- Function: cover the middle joint of an index, middle or ring finger in a resistance glove. One shape must serve all three.
- Distances run from the sleeve's hand end, along the finger.
- At 0, a knit tube 19.4 mm in outside diameter enters and is sewn inside.
- Over the first 4 mm, a rigid arch of 10.5 mm inside radius is glued on the back.
- The middle joint is at 13 mm and bends 0 to 100°. The end joint is at 37 mm.
- The fingertip's cover, 20 mm outside and 18.4 mm inside, is sewn on edge to edge, between the two joints.
- An elastic cord pulling up to 20 N slides along the back.
- Thirty a year; dry indoor use.

With 100° of bend at its middle, the sleeve has to be the stretchiest part of the finger. It is plain nylon knit, 0.8 mm thick and uncoated, heat-set over a former. A facing would stiffen the fold and drag on the cord.

It is 25 mm long. That puts the far seam midway between the two joints, 12 mm from each, so neither joint folds a seam.

The outside follows the finger:

- 21 mm at the hand end, which fits both the arch and, inside, the 19.4 mm tube;
- 22.4 mm just past the joint, for the knuckle;
- 20 mm at the far end, to match the fingertip's cover.

Both ends are cut square. One former then makes all thirty, where a shape for each finger would need three.

CAD program (FreeCAD, mm):

```python
"""Sleeve. Z runs toward the fingertip, and the finger's back faces -Y. The origin is the middle of the arch, here called the guide: the hand end lies at Z = -1, the far end at Z = 24."""

import math
import FreeCAD as App
import Part
from FreeCAD import Vector

KNIT = 0.8
JOINTS = (12, 36)
LIFT = 22
RING = 5.5
GIRTH = (10.5, 11.2, 10)
SEAMS = (-1, 24)
TIP = (19.5, 2.5, 0.4)
FINGER_WAIST, TIP_SWELL = 0.5, 0.2  # under the guide's radius between the outer joints, and over it where the knit bunches behind a rigid ring on the fingertip, beyond this sleeve
MDF = 6
FAR = 400


def pos(x, y, z):
    return App.Placement(Vector(x, y, z), App.Rotation())


def circle(place, radius):
    turns = [math.radians(45 * k) for k in range(8)]
    return [tuple(place.multVec(Vector(-radius * math.cos(a), -radius * math.sin(a), 0))) for a in turns]


def tube(rings):
    return [(a[k - 1], a[k], b[k], b[k - 1]) for a, b in zip(rings, rings[1:]) for k in range(len(a))]


def cap(ring, rise):
    """The quads that close a tube's far end, with a crown that rises so far."""
    half = len(ring) // 2
    backs, palms = ring[1:half], ring[:half:-1]
    spine = [ring[0], *(tuple((Vector(*a) + Vector(*b)) * 0.5 + rise) for a, b in zip(backs[1:-1], palms[1:-1])), ring[half]]
    return [(near[k], near[k + 1], far[k + 1], far[k]) for near, far in ((backs, spine), (spine, palms)) for k in range(half - 2)]


def floor(ring):
    return [quad[::-1] for quad in cap(ring, Vector(0, 0, -MDF))]


def patch(poles):
    surface = Part.BSplineSurface()
    surface.buildFromPolesMultsKnots(poles, [4, 4], [4, 4], [0.0, 1.0], [0.0, 1.0], False, False, 3, 3)
    return surface.toShape()


def smooth(quads, grow=0):
    """The solid whose skin flows through the marks of a closed cage, so much further out (in, if negative): one cubic patch for each quad."""
    fans = {}
    for quad in quads:
        for k in range(4):
            fans.setdefault(quad[k], []).append(quad[k:] + quad[:k])
    poles = {}

    def mean(points):
        return sum(points, Vector()) * (1.0 / len(points))

    def inner(a, b, c, d):
        return (poles[a] * len(fans[a]) + (poles[b] + poles[d]) * 2 + poles[c]) * (1.0 / (len(fans[a]) + 5))

    def at(a, toward=None):
        return mean([inner(*quad) for quad in fans[a] if toward in (None, quad[1], quad[3])])

    def through(marks):
        nonlocal poles
        poles = marks
        for _ in range(3):
            poles = {a: poles[a] + marks[a] - at(a) for a in fans}
        return poles

    skin = through({a: Vector(*a) for a in fans})
    normals = through({a: mean([(at(a, b) - at(a)).cross(at(a, d) - at(a)) for _, b, _, d in fan]).normalize() for a, fan in fans.items()})
    poles = {a: skin[a] + normals[a] * grow for a in fans}
    shell = Part.makeShell([patch([[at(a), at(a, b), at(b, a), at(b)],
                                   [at(a, d), inner(a, b, c, d), inner(b, c, d, a), at(b, c)],
                                   [at(d, a), inner(d, a, b, c), inner(c, d, a, b), at(c, b)],
                                   [at(d), at(d, c), at(c, d), at(c)]]) for a, b, c, d in quads])
    shell.sewShape()
    return Part.makeSolid(shell)


def dome(radius, length, fullness, rise, turns):
    """A fingertip's round sections: (place, radius)."""
    rows = [(length * math.sin(a), radius * math.cos(a) ** (2 / fullness)) for a in map(math.radians, turns)]
    return [(pos(0, rise * (r - radius), s), r) for s, r in rows]


def digit_form(grow=0):
    """A digit's outside, about the middle of its guide."""
    at_guide, at_joint, at_ring = GIRTH
    shaft = [(0.4 * JOINTS[1], at_joint), (0.67 * JOINTS[1], at_guide - FINGER_WAIST), (0.92 * JOINTS[1], at_guide + TIP_SWELL)]
    in_ring = App.Placement(Vector(0, 0, JOINTS[-1]), App.Rotation(Vector(1, 0, 0), LIFT)) * pos(0, 0, RING + MDF / 2)
    tip = dome(at_ring, *TIP, (0, 25, 48, 70))
    rings = [circle(pos(0, 0, s), r) for s, r in ((-2 * shaft[0][0], at_guide), (-shaft[0][0], at_guide), (0, at_guide), *shaft)]
    rings += [circle(in_ring * place, r) for place, r in tip]
    crown = in_ring.multVec(Vector(0, -TIP[2] * at_ring * 0.7, TIP[0])) - (in_ring * tip[-1][0]).Base
    return smooth(floor(rings[0]) + tube(rings) + cap(rings[-1], crown), grow)


def trim_box(low, high):
    return Part.makeBox(FAR / 2, FAR / 2, high - low, Vector(-FAR / 4, -FAR / 4, low))


# Over a finger's middle joint, from under the guide.
result = digit_form().common(trim_box(*SEAMS)).cut(digit_form(-KNIT))
Part.show(result)
```
